Leads pass through the middle of a robot joint whose motor shaft spins at 1,667 rpm around them. This part must shield them, and also carry the joint's own angle back to a sensor board. It turns with the output link, up to 170° each way.

Take the floor of the link's pocket as datum, with depths running back. The link has a 17 mm reamed bore there, 6.5 mm long. The reducer's bore is 29 mm. An encoder ring with a 16 mm bore and an 8 mm hub must start at 103.6 mm, adjustable by a few tenths. Its back is hollowed, 20.8 mm across and 2.2 mm deep, to go over the end of the bush. On the board a plain bush of 16.06 mm bore runs from 110 to 113.5 mm, with a lip behind it that must not be touched. Two leads, 4.2 and 3.5 mm thick, go through with plugs 12.8 mm wide and 2 mm high. Only light torque acts. 200 pieces a year.

The plugs set the inside: 12.8 x 2 mm passes a 14 mm bore. Drawn 6061 tube comes with a bore that can stay as it is, so only the outside is turned, on a tailstock because the piece is slender, 113.7 mm long.

A head 21 mm across and 1.2 mm thick rests on the pocket's floor and fixes the depth. Behind it the tube is 16.96 mm across and is bonded into the link's bore, which is ample for the torque of a ring and a bush.

At 102.6 mm the outside steps down to 15.96 mm. The shoulder is placed 1 mm ahead of the encoder ring, so a shim picked at assembly sets the ring's gap to its sensor. The thin end then runs in the board's bush with 0.1 mm of play and stops at 112.5 mm, before the lip.

The part in build123d (millimetres):

```python
"""Cable tube 25. Turns with the output, lines the motor shaft and brings the output's angle back to the board, where it runs in the tube bush.
The encoder ring sits on a shim against its shoulder. The shim is picked in steps of 0.1, by a depth gauge laid on the standoffs, to give RING_GAP within 0.05.
The ring is set with medium-strength compound, and is drawn off cold to part link and drive.
Here z = 0 is the seat of the reducer's flange. The floor of the link's pocket lies at z = 29.5, and depths from it run toward -Z."""

from typing import NamedTuple
from build123d import *

BOND = 0.04


def spaced(count, start=0):
    return [start + k * 360 / count for k in range(count)]


def section_of(outside, inside, edge=0.4):
    """Half section of a turned piece from its diameters (d, z from, z to), front to back; outer corners are chamfered."""
    corners = [(d / 2, z) for d, a, b in outside for z in (a, b)] + [(d / 2, z) for d, a, b in inside[::-1] for z in (b, a)]
    points = []
    for before, here, after in zip(corners[-1:] + corners, corners, corners[1:] + corners[:1]):
        back, on = Vector(before) - Vector(here), Vector(after) - Vector(here)
        size = min(edge, 0.4 * min(back.length, on.length))
        if back.cross(on).Z > 0 and size >= 0.2:
            points += [tuple(Vector(here) + way.normalized() * size)[:2] for way in (back, on)]
        else:
            points.append(here)
    return points


def turned(outside, inside):
    """Revolves a section into the part that is being built."""
    with BuildSketch(Plane.XZ) as section:
        Polygon(*section_of(outside, inside)[::-1], align=None)
    revolve(section.sketch, Axis.Z)


class Gear(NamedTuple):
    size: int
    flange_d: float
    flange_t: float
    pcd: float
    screws: int
    m: int
    body_d: float
    depth: float
    out_z: float
    length: float
    bore: float
    shaft_d: float
    out_d: float
    out_pcd: float
    out_screws: int
    out_m: int
    in_d: float
    in_pcd: float
    rated: float
    peak: float
    grams: tuple  # housing, output, input shaft
    series: str

    out_angles = property(lambda self: spaced(self.out_screws, 180 / self.out_screws))


class Motor(NamedTuple):
    d: float
    stack: float
    length: float
    gap_d: float
    bore: float
    rim: float
    torque: float
    grams: tuple  # stack, windings, rotor, brake, bearing
    bearing: tuple  # bore, outside
    shaft_bore: float
    brake_torque: float


GEARS = {25: Gear(25, 115, 9, 102, 12, 4, 90, 27.5, 21, 55.5, 29, 35, 76, 57, 12, 4, 42, 35.5, 87, 157, (1428, 420, 200), "high-torque series"),
         20: Gear(20, 95, 8, 84, 12, 3, 74, 25.5, 19, 51.5, 21, 26, 62, 46, 8, 4, 34, 27.5, 52, 82, (938, 276, 120), "high-torque series"),
         17: Gear(17, 84, 7, 74, 12, 3, 64, 28.5, 20, 56.5, 19, 24, 54, 40, 12, 3, 32, 25.5, 24, 54, (680, 200, 120), "standard series"),
         14: Gear(14, 74, 7, 64, 8, 3, 54, 26, 19, 52.5, 14, 18, 46, 40, 8, 3, 27, 20.5, 7.8, 28, (483, 142, 74), "wide output flange")}
MOTORS = {85: Motor(85, 13, 24, 63, 51, 2.2, 1.4, (164, 168, 120, 290, 52), (50, 65), 46, 1.5),  # the two smaller rotors are ordered with a wider bore than stock, for the screws inside the shaft
          70: Motor(70, 10, 20, 51, 42, 2, 0.75, (89, 103, 62, 200, 33), (40, 52), 35, 0.8),
          60: Motor(60, 10, 19, 43, 36, 1.8, 0.5, (66, 68, 46, 140, 29), (35, 47), 31.5, 0.3)}
HOUSING_WALL = 5
REAR_FLANGE_T = 7
BRAKE_L = 12
REGISTER = 2
BOARD_T = 1.6
STANDOFF_L = 8
SHIM = (6, 1)
TUBE_STEP, TUBE_HEAD = 1, (4, 1.2)  # the cable tube's end is this much thinner, its head this much wider and this thick
BUSH_LIP = 0.5
RING_GAP = 1.4
OUTPUT_RING = (34.5, 24, 8)
STOP_GAP = 0.5
LEAD_H = 2.4  # of an incoming lead's middle over the board


class Drive(NamedTuple):
    gear: Gear
    motor: Motor
    collar: float  # length of the housing's flange
    collar_d: float
    mount_m: int
    web: float  # of the link under the output screws
    tube: tuple  # outside and bore of the cable tube
    pin: tuple = ()  # diameter and length of a small joint's stop pin
    stop_screws: int = 0  # how many of the reducer's screws hold the stop block

    housing_d = property(lambda self: self.motor.d + 2 * HOUSING_WALL)
    mount_pcd = property(lambda self: self.housing_d + self.mount_m + 5)
    rear_pcd = property(lambda self: self.motor.d + HOUSING_WALL)
    tube_end = property(lambda self: self.tube[0] - TUBE_STEP)
    stop_at = property(lambda self: 180 + 180 / self.gear.screws)  # between two of the reducer's screws
    stop_room = property(lambda self: self.gear.out_z - REGISTER - self.gear.flange_t - STOP_GAP)
    dog_r = property(lambda self: self.gear.pcd / 2 + 1)
    pin_out = property(lambda self: self.stop_room - self.gear.m)  # it passes over the screw heads
    pin_depth = property(lambda self: self.pin[1] - self.pin_out)
    input_z = property(lambda self: self.gear.out_z + 1 - self.gear.length)
    stack_z = property(lambda self: -self.gear.depth - 2 - (self.motor.length - self.motor.stack) / 2)
    end_z = property(lambda self: -self.gear.depth - 2 - self.motor.length - 3)
    brake_z = property(lambda self: self.end_z - REAR_FLANGE_T)
    back_z = property(lambda self: self.brake_z - BRAKE_L)
    board_z = property(lambda self: self.back_z - STANDOFF_L)
    ring_z = property(lambda self: self.board_z + RING_GAP)
    lead_z = property(lambda self: self.board_z - BOARD_T - LEAD_H)


SIZES = {25: Drive(GEARS[25], MOTORS[85], 20, 116, 5, 8.5, (17, 14)), 20: Drive(GEARS[20], MOTORS[70], 16, 98, 4, 8.5, (17, 14)),
         17: Drive(GEARS[17], MOTORS[60], 15, 88, 4, 8, (17, 14), (5, 16), 4), 14: Drive(GEARS[14], MOTORS[60], 15, 88, 4, 6, (12, 9), (4, 12), 4)}


def tube_seat(drive):
    """z of the face that the cable tube's head sits on; in the tool flange the head is sunk flush with the recess."""
    return drive.gear.out_z + (FLANGE_T - ISO_RECESS[1] - TUBE_HEAD[1] if drive.gear.size == 14 else drive.web)


def tube_sizes(drive):
    (d, inside), seat, shoulder = drive.tube, tube_seat(drive), drive.ring_z + OUTPUT_RING[2] + SHIM[1]
    top, end = seat + TUBE_HEAD[1], drive.board_z + BUSH_LIP
    return [(d + TUBE_HEAD[0], top, seat), (d - BOND, seat, shoulder), (drive.tube_end - BOND, shoulder, end)], [(inside, top, end)]


FLANGE_T = 11
ISO_RECESS = (31.5, 6)
drive = SIZES[25]

with BuildPart() as tube:
    turned(*tube_sizes(drive))

result = tube.part
```
